A glass code disc, 25.6 mm across with a 12 mm bore and 0.7 mm thick, has to be mounted on an 8.994 mm motor shaft that turns at 6,000 rpm. Measured rearwards from the rotor face that the mount rests on, the disc's front face must stand at 6.5 mm; a fixed plate with a 16 mm hole lies from 1.5 to 4 mm, a board with a 15 mm hole begins at 8.8 mm and a fixed boss faces the shaft's end there too. Before the rear cover, which carries this boss, goes on, a fitter turns the disc to its electrical angle from behind, through the board's hole, and locks it from the side, between plate and disc; the disc's tracks, 11 mm from the axis, are centred while its glue sets. Make 3,000 a year.

The disc's gap to its reader depends on one length, so the hub rests on the rotor face and carries the disc on a shoulder at 6.5 mm. It is turned from 6061-T6, which keeps the rotor light.

The body is 15 mm across: 0.5 mm a side inside the plate, and clear of the tracks. A nose of 11.9 mm leaves the disc 0.1 mm of play, so that it can be centred by its tracks and not by its bore. The hub's own bore is 9 mm and has 0.006 mm on the shaft.

Two flats, 10.8 mm apart, are milled on the end of the nose behind the disc. A thin key reaches them through the board's hole. An M2 set screw at 4.9 mm locks the hub; its socket lies behind the plate and ahead of the disc, where a key can come in from the side.

The model, in FreeCAD:

```python
"""Disc hub. z runs rearwards, and the rotor face that the hub rests on lies at z = 35.5."""

import math
import FreeCAD as App
import Part
from FreeCAD import Vector

EDGE = 0.3  # lead-in chamfer
HUB_SEAT_D = 9
HUB_SEAT_Z = 35.5
HUB_D = 15
DISC_BORE_D = 12
DISC_Z = 42
HUB_END_Z, HUB_FLATS, HUB_FLATS_Z = 43.8, 10.8, 42.9  # a key on the flats turns the hub to set the commutation
SET_SCREW_Z = 40.4
HUB_NOSE_D = DISC_BORE_D - 0.1  # the disc is centred on it by its tracks before the glue sets
HUB_SECTION = [
    (HUB_SEAT_D, HUB_SEAT_Z, EDGE), (HUB_D, HUB_SEAT_Z, EDGE), (HUB_D, DISC_Z), (HUB_NOSE_D, DISC_Z),
    (HUB_NOSE_D, HUB_END_Z, EDGE), (HUB_SEAT_D, HUB_END_Z, 0.2)]


def chamfered(corners):
    """The points of a closed turned section, with its chamfers worked out."""
    points = []
    for k, (d, z, *chamfer_size) in enumerate(corners):
        if not chamfer_size:
            points.append((d, z))
            continue
        for other_d, other_z, *_ in (corners[k - 1], corners[(k + 1) % len(corners)]):
            share = chamfer_size[0] / math.hypot((other_d - d) / 2, other_z - z)
            points.append((d + share * (other_d - d), z + share * (other_z - z)))
    return points


def half_section(corners):
    points = [Vector(d / 2, 0, z) for d, z in chamfered(corners)]
    return Part.Face(Part.makePolygon(points + points[:1]))


hub = half_section(HUB_SECTION).revolve(Vector(0, 0, 0), Vector(0, 0, 1), 360)
hub = hub.cut(Part.makeCylinder(2 / 2, HUB_D, Vector(0, 0, SET_SCREW_Z), Vector(1, 0, 0)))
for y in (-1.5 * HUB_FLATS, HUB_FLATS / 2):
    hub = hub.cut(Part.makeBox(HUB_D, HUB_FLATS, HUB_END_Z - HUB_FLATS_Z, Vector(-HUB_D / 2, y, HUB_FLATS_Z)))

result = hub.removeSplitter()
Part.show(result)
```
